This shaft drives a stage's table through recirculating balls.

- Positions along it are from the rail's tail end.
- Nut: 2.5 mm balls on a 10.4 mm circle, lead 6, right-hand, one start. The nut works between 51 and 181 mm.
- Tail bearing: bore 6, from -6 to -1 mm, held on the shaft by a DIN 471 circlip.
- Fixed bearings: bore 7, from 201 to 213 mm, clamped between two 6.5 mm collars. The first collar starts at 194.5 mm and needs a shoulder.
- Lock nut: M7 x 0.75, from 219.5 to 227.5 mm, tightened to 2 N m. The shaft must be held meanwhile, and only its tail end can be reached.
- Coupling: 6 h7, 10 mm long, from 228 mm.
- Loads: 1.2 N m and 1,130 N, up to 4,500 rpm.
- Greased, indoors.

Rolling balls need a hard track, so the shaft is 100Cr6, turned from bright bar and induction-hardened. The journals are then ground and the groove lapped.

The threaded body is 10 mm in diameter. Its Gothic-arch groove, with 1.35 mm arcs, touches each ball at 45° on both flanks, which lets picked balls take out the play. At 194.5 mm the body steps down to the 7 mm journal and forms the collar's shoulder.

The diameters fall toward the motor, 10, 7 and then 6 mm, so collars, fixed bearings and lock nut all go on from that end. The 6 mm drive end sees 16 × 1,200 / (π × 6³) = 28 MPa in shear.

A 3 mm hexagon socket, 3.5 deep, in the tail end holds the shaft while the lock nut is tightened. At the circlip groove beside it, 2 N m gives about 64 MPa. Both ends have centres for grinding.

The part in CadQuery (millimetres):

```python
"""Screw shaft. Along z, toward the motor; z = 0 is the rail's tail end."""

import math
import cadquery as cq

CARRIAGE_X = 153
LEAD_IN = 0.3  # chamfer on the shaft's ends and the collar's shoulder
SCREW_D, LEAD = 10, 6
BALL_CIRCLE = 10.4
ARCH_R, ARCH_SHIFT = 1.35, 0.07  # contact at 45 degrees; the ball groove is lapped after hardening
THREAD_FROM, THREAD_TO = 0.5, 194.5
TAIL_END, TAIL_SEAT_X, TAIL_JOURNAL_D, TAIL_STEP_D = -8, -1, 6, 7.6
TAIL_GRIP = 0.004  # the tail journal is k5; shoulder and circlip hold the bearing along it
CLIP_GROOVE_D = 5.7
CLIP_GROOVE_W = 0.9
JOURNAL_D = 7
JOURNAL_PLAY = 0.01
LOCK_TO = 228
DRIVE_D, DRIVE_END = 6, 238  # 6 h7 for a clamping coupling
CENTRE_D = 2  # 60 degree centre holes
KEY_AF, KEY_DEEP, KEY_PILOT_D, KEY_PILOT_DEEP = 3, 3.5, 3.1, 4.5  # a hexagon key in the tail end holds the screw against the lock nut's torque
TAIL_CENTRE_D = 4.2  # the centre round that socket
CENTRE_SLOPE = math.tan(math.radians(30))
BLOCK_L = 54.4
NUT_L = 22
NUT_TURNS = 2.5
NUT_X = (BLOCK_L - NUT_L) / 2
NUT_START = NUT_X - NUT_TURNS * LEAD / 2  # from the middle of the nut's block, which is drawn at CARRIAGE_X: where the groove passes +x, and the balls enter it
TAIL_BEARING_W = 5


def arch_groove(start_z, turns):
    """The room of the balls between screw and nut, about z, one solid a turn; it passes +x at start_z."""
    path = cq.Wire.makeHelix(LEAD, LEAD, BALL_CIRCLE / 2, center=cq.Vector(0, 0, start_z))
    reach = math.sqrt(ARCH_R**2 - ARCH_SHIFT**2) - ARCH_SHIFT
    across = cq.Plane(origin=(BALL_CIRCLE / 2, 0, start_z), xDir=(1, 0, 0), normal=(0, math.pi * BALL_CIRCLE, LEAD))
    turn = (
        cq.Workplane(across)
        .moveTo(reach, 0)
        .radiusArc((0, reach), -ARCH_R)
        .radiusArc((-reach, 0), -ARCH_R)
        .radiusArc((0, -reach), -ARCH_R)
        .radiusArc((reach, 0), -ARCH_R)
        .close()
        .sweep(path, isFrenet=True)
        .val()
    )
    return cq.Workplane("XY").newObject([turn.moved(cq.Location((0, 0, k * LEAD))) for k in range(turns)])


CLIP_X = TAIL_SEAT_X - TAIL_BEARING_W  # the groove's flank toward the bearing
THREAD_CHAMFER = (SCREW_D - TAIL_STEP_D) / 2
GROOVE_START = (CARRIAGE_X + NUT_START) % LEAD - 2 * LEAD  # in phase with the nut


def shaft_profile():
    """(radius, z) from the tail to the drive end."""
    tail, journal, drive = (TAIL_JOURNAL_D + TAIL_GRIP) / 2, (JOURNAL_D - JOURNAL_PLAY) / 2, DRIVE_D / 2
    return [
        (tail - LEAD_IN, TAIL_END), (tail, TAIL_END + LEAD_IN), (tail, TAIL_SEAT_X), (TAIL_STEP_D / 2, TAIL_SEAT_X), (TAIL_STEP_D / 2, THREAD_FROM),
        (SCREW_D / 2, THREAD_FROM + THREAD_CHAMFER), (SCREW_D / 2, THREAD_TO - LEAD_IN), (SCREW_D / 2 - LEAD_IN, THREAD_TO), (journal, THREAD_TO),
        (journal, LOCK_TO - (journal - drive)), (drive, LOCK_TO), (drive, DRIVE_END - LEAD_IN), (drive - LEAD_IN, DRIVE_END)]


shaft = (
    cq.Workplane("XZ")
    .polyline([
        (0, TAIL_END + TAIL_CENTRE_D / 2 / CENTRE_SLOPE), (TAIL_CENTRE_D / 2, TAIL_END),
        *shaft_profile(),
        (CENTRE_D / 2, DRIVE_END), (0, DRIVE_END - CENTRE_D / 2 / CENTRE_SLOPE)])
    .close()
    .revolve(360, (0, 0), (0, 1))
)
key_pilot = cq.Workplane("XY", origin=(0, 0, TAIL_END)).circle(KEY_PILOT_D / 2).extrude(KEY_PILOT_DEEP)
clip_groove = (
    cq.Workplane("XY", origin=(0, 0, CLIP_X - CLIP_GROOVE_W))
    .circle(TAIL_JOURNAL_D)
    .circle(CLIP_GROOVE_D / 2)
    .extrude(CLIP_GROOVE_W)
)
key_socket = (
    cq.Workplane("XY", origin=(0, 0, TAIL_END))
    .polygon(6, KEY_AF / math.cos(math.radians(30)))
    .extrude(KEY_DEEP)
)
ball_groove = arch_groove(GROOVE_START, math.ceil((THREAD_TO + ARCH_R - GROOVE_START) / LEAD))

result = shaft.cut(key_pilot).cut(clip_groove).cut(key_socket).cut(ball_groove, clean=False)
```
